Keep rain out of the joint between a moulded lid frame and the painted steel cover it is riveted to. The cover hangs upright outdoors, and behind it is a live breaker.

Take the middle of the breaker's window as datum. The window is 34 mm wide and 56 high. The frame has a recess in its back, 2 mm deep and 70 wide, from 57 mm above datum down to the frame's lower edge at 61 below. Its rim and five round bosses, 8 mm across, bear on the cover and set that gap. The bosses surround the rivets: 26 mm each side at 35 above and 44 below, and one on the centreline at 44 below.

A padlock hasp, 20 x 3 mm, comes forward through the joint 56 mm below datum. The cover's slot for it is 21 x 7 mm, centred 54.5 below, and water must not get in there either.

The part should stay on the cover while the frame is fitted. Volume: 6,000 a year, three to a cabinet.

Besides the window, five rivet holes and a hasp slot also pierce the cover, and each could leak. One closed loop outside all the rivets deals with the window and the rivet holes together.

The gasket is soft foam with an adhesive back, cut on a steel-rule die, which is cheap tooling for a flat shape. At 3 mm thick it is squeezed to the 2 mm gap, a third of its height. The frame's rim and bosses stop it there, so the rivets can't crush it further.

Its outline is 69 x 117 mm, half a millimetre inside the recess at each side. The band is 4 mm wide at the sides and top, which just passes outside the rivet bosses.

Along the bottom it widens to a 12 mm sill. This covers the cover's 7 mm high hasp slot with 2.5 mm to spare above and below. The sill's own slot is 20 x 3 mm, the same as the hasp, so the foam closes round the blade.

The part in FreeCAD (millimetres):

```python
"""Frame gasket. Runs round the window and the rivets; its sill closes round the hasp's blade.
Y points up; Y = 0 is the lid's hinge, 48 above the middle of the breaker's window. Z = 0 lies on the cover."""

import FreeCAD as App
import Part
from FreeCAD import Vector

FRAME_GASKET = (69, 117)
FRAME_GASKET_Y = -50
FRAME_GASKET_BAND = 4
FRAME_GASKET_SILL = 12
HASP_Y = -104
HASP_W = 20
HASP_T = 3
GASKET_T = 3


def pad(size, z0, z1, place=(0, 0), r=2):
    """Rounded rectangle, centred on place, from z0 to z1."""
    (w, l), (x, y) = size, place
    box = Part.makeBox(w, l, z1 - z0, Vector(x - w / 2, y - l / 2, z0))
    uprights = [e for e in box.Edges if e.BoundBox.ZLength > (z1 - z0) / 2]
    return box.makeFillet(r, uprights)


(width, length), band = FRAME_GASKET, FRAME_GASKET_BAND
gasket = pad(FRAME_GASKET, 0, GASKET_T, (0, FRAME_GASKET_Y))
window = pad((width - 2 * band, length - band - FRAME_GASKET_SILL), 0, GASKET_T, (0, FRAME_GASKET_Y + (FRAME_GASKET_SILL - band) / 2), r=1)
slot = pad((HASP_W, HASP_T), 0, GASKET_T, (0, HASP_Y), r=0.5)

result = gasket.cut(window).cut(slot)
Part.show(result)
```
